- Lid of the box that holds a drone's spray controller.
- Datum: the ground under the drone's middle; y forward, z up.
- The box's rim lies at z = 503 under a 1.5 mm sponge strip, to be squeezed to 1 mm. It is 248 mm wide from y = −245 to −284, then 324 mm wide to y = −315, and tapers to 242 mm at y = −352.
- Four posts with tops at z = 512 take 2.9 mm tapping screws, at (±150, −308) and (±65, −338).
- The spray tank's underside lies above, at z = 528, back to y = −303. Its rear corners are cut off, so all four posts lie behind it, and a driver reaches them from above.
- The lid also covers the frame's rear beam, forward to y = −206.
- Chemical drips from the tank, wash water, sun at the edges. 1,000 a year.

Only 24 mm lie between the squeezed sponge and the tank, so the lid is a shallow dish, 22 mm high, that leaves 2 mm under the tank. The posts end 8 to 14 mm below its top, so each screw head sits in a well that reaches down to its post, with a 2.2 mm floor under the head.

The lid is wider than the box at the front, because it runs on over the beam. Its outer skirt can therefore press the sponge only at the back and sides. A rib under the roof, 1.6 mm thick at its edge, follows the rest of the rim, so the line of contact is closed all round.

Screws in the four posts alone wouldn't press the lid hard enough at the front. The sponge there pushes up with some 20 N (248 × 1.6 mm at about 0.05 N/mm²), and the nearest posts stand 62 mm behind it and 300 mm apart. That force would bow the lid by about 0.4 mm, and roughly half of the 0.5 mm squeeze would be lost. The lid therefore has two more wells, at (±105, −237), with the undersides of their floors at z = 513. Their screws stand 210 mm apart, and the bow falls with the fourth power of the span, to about 0.1 mm (0.4 × 0.7⁴), so some 0.4 mm of squeeze is left.

Two of the M4 screws that hang the box on the beam stand there. I ask the box's designer to put M4 hexagon spacers, 10 mm long with an 8 mm stud, in their place. An M4 × 8 socket-head screw holds the lid to each, in a well 8 mm wide; its 4.8 mm hole allows for the play with which the box hangs. These two are driven before the tank goes on, and the tank must come off before the lid does. The 2 mm under it are too few to lift the lid out anyway.

The four rear wells hold water, and their 3.2 mm holes lie inside the sponge's ring, so drips could creep past the screws into the box. Each of these wells is therefore filled over its screw head with neutral-cure silicone, which has to be dug out to open the box, and renewed afterwards. The two front holes lie outside the ring, over the beam, and their wells stay open.

I mould it in ASA, which stands sun and weather, with a 2.2 mm wall. Solvents in undiluted concentrate, such as xylene, can craze it, so such drips must be rinsed off at once. The top's edges slope off and shed drips. Inside corners are rounded by 0.7 mm.

CAD program (CadQuery, mm):

```python
"""Tail cover."""

import math
import cadquery as cq

BOTH = (1, -1)
RAIL_W = 25
RAIL_OUT = 163
RAIL_IN = RAIL_OUT - RAIL_W
BEAM_Y = 228
BEAM_W = 32
LEG_PLATE_T = 12  # a landing leg's plate lies between each rail and the beam's end
BEAM_L = 2 * (RAIL_IN - LEG_PLATE_T)
COVER_WALL = 2.2
COVER_ROUND = 5
TAIL_PLAN = [(162, -206), (162, -315), (121, -352)]
TAIL_SPLIT = 503
TAIL_TOP = 526
TAIL_SCREWS = [(150, -308), (65, -338)]  # their wells are filled over the heads with silicone
FRONT_SCREW, FRONT_SEAT = (105, -237), 513  # M4, in the hexagon spacers that hang the box on the beam
COVE = 1.2
RIB_COVE = 0.7


def doubled(half):
    """An outline, counterclockwise, from its right half."""
    return [(-x, y) for x, y in half] + half[::-1]


def pairs(points):
    return [(way * x, y) for x, y in points for way in BOTH]


def inset(points, by):
    """The polygon with every side moved inward."""
    moved = []
    for a, b, c in zip(points[-1:] + points[:-1], points, points[1:] + points[:1]):
        m, n = (cq.Vector(p[1] - q[1], q[0] - p[0], 0).normalized() for p, q in ((a, b), (b, c)))
        step = (m + n) * (by / (1 + m.dot(n)))
        moved.append((b[0] + step.x, b[1] + step.y))
    return moved


def drafted(points, z0, z1, draft):
    """A prism from z0 to z1 that narrows toward z1 by the draft angle."""
    far = inset(points, abs(z1 - z0) * math.tan(math.radians(draft)))
    wires = [
        cq.Wire.makePolygon([cq.Vector(x, y, z) for x, y in outline], close=True)
        for outline, z in ((points, z0), (far, z1))
    ]
    return cq.Workplane(obj=cq.Solid.makeLoft(wires, True))


def posts(d, places, z0, z1, draft):
    """Upright round bosses or holes that narrow toward z1 by the draft angle."""
    end_d = d - 2 * (z1 - z0) * math.tan(math.radians(draft))
    cones = [
        cq.Solid.makeCone(d / 2, end_d / 2, z1 - z0, cq.Vector(x, y, z0), cq.Vector(0, 0, 1))
        for x, y in pairs(places)
    ]
    return cq.Workplane(obj=cq.Compound.makeCompound(cones))


def holes(d, places, z0, depth):
    return cq.Workplane("XY", origin=(0, 0, z0)).pushPoints(pairs(places)).circle(d / 2).extrude(depth)


def slope(a, b):
    """Three points of the crosswise facet through two places (y, z)."""
    return (0, *a), (0, *b), (10, *a)


def beyond(at, normal):
    """All that lies in front of a plane."""
    return cq.Workplane(cq.Plane(at, normal=normal)).rect(3000, 3000).extrude(1000)


def faceted(body, facets, inside, wall=0):
    """What is left of the body behind each facet (three points) and its twin, less a wall."""
    for corners in facets:
        for way in BOTH:
            a, b, c = (cq.Vector(way * x, y, z) for x, y, z in corners)
            normal = (b - a).cross(c - a).normalized()
            normal = normal * math.copysign(1, normal.dot(a - cq.Vector(*inside)))
            if way > 0 or abs(normal.x) > 1e-6:
                body = body.cut(beyond(a - normal * wall, normal))
    return body


def rounded(core, radius):
    """The core grown on all sides, which rounds its edges."""
    shells = core.solids().shell(radius).shells().vals()
    outer = max(shells, key=lambda s: s.BoundingBox().DiagonalLength)
    return cq.Workplane(obj=cq.Solid.makeSolid(outer))


def pebble(body, facets, inside, wall, radius=COVER_ROUND):
    """A faceted body with rounded edges, less a wall; the body comes smaller by the radius."""
    return rounded(faceted(body, facets, inside, radius), radius - wall)


def inside_corners(part, least=50):
    """The edges at which two faces meet in a hollow, and turn by that angle or more."""
    solid = part.solids().val()

    def hollow(edge):
        faces = edge.ancestors(solid, "Face").Faces()
        if len(faces) != 2:
            return False
        middle = edge.positionAt(0.5)
        m, n = (face.normalAt(middle) for face in faces)
        # beside a hollow corner there is material, beside an outer one there is none
        return m.getAngle(n) >= math.radians(least) and solid.isInside(middle + (m - n) * 0.01)

    return part.edges().filter(hollow)


TRAY_BACK = 284
GASKET_T = 1
TAIL_SEAT = 512
TUB_FRONT = -BEAM_Y - BEAM_W / 2 - COVE
TUB_HALF = BEAM_L / 2 - 2


def tail_body(wall):
    plan = drafted(inset(doubled(TAIL_PLAN), COVER_ROUND - 0.3), TAIL_SPLIT - 8, TAIL_TOP - COVER_ROUND, 2)
    facets = [
        ((162, -206, 519), (162, -315, 519), (150, -260, TAIL_TOP)),
        ((162, -315, 517), (121, -352, 517), (130, -325, TAIL_TOP)),
        slope((-352, 515), (-322, TAIL_TOP)),
    ]
    return pebble(plan, facets, (0, -280, 505), wall)


def make_tail_cover():
    """Its skirt, and a rib under its roof, meet the sponge on the box's rim all round."""
    seat, edge = TAIL_SEAT, TAIL_SPLIT + GASKET_T
    rim = doubled([
        (TUB_HALF - 3, TUB_FRONT - 0.3),
        (TUB_HALF - 0.3, TUB_FRONT - 3),
        (TUB_HALF - 0.3, -TRAY_BACK - 0.3),
        (170, -TRAY_BACK - 0.3),
        (170, -370),
    ])
    wells = (
        drafted(rim, edge, TAIL_TOP, -0.55)
        .cut(drafted(inset(rim, 1.6), edge - 1, TAIL_TOP + 1, 0.55))
        .union(posts(10, TAIL_SCREWS, seat, TAIL_TOP, -1))
        .union(posts(12, [FRONT_SCREW], FRONT_SEAT, TAIL_TOP, -1))
        .intersect(tail_body(COVER_WALL / 2))
    )
    cover = (
        tail_body(0)
        .cut(tail_body(COVER_WALL))
        .cut(beyond((0, 0, edge), (0, 0, -1)))
        .union(wells)
    )
    cover = inside_corners(cover).fillet(RIB_COVE)
    return (
        cover
        .cut(posts(6.2, TAIL_SCREWS, seat + COVER_WALL, TAIL_TOP + 1, -1))
        .cut(holes(3.2, TAIL_SCREWS, seat, COVER_WALL))
        .cut(posts(8, [FRONT_SCREW], FRONT_SEAT + COVER_WALL, TAIL_TOP + 1, -1))
        .cut(holes(4.8, [FRONT_SCREW], FRONT_SEAT, COVER_WALL))
    )


result = make_tail_cover()
```
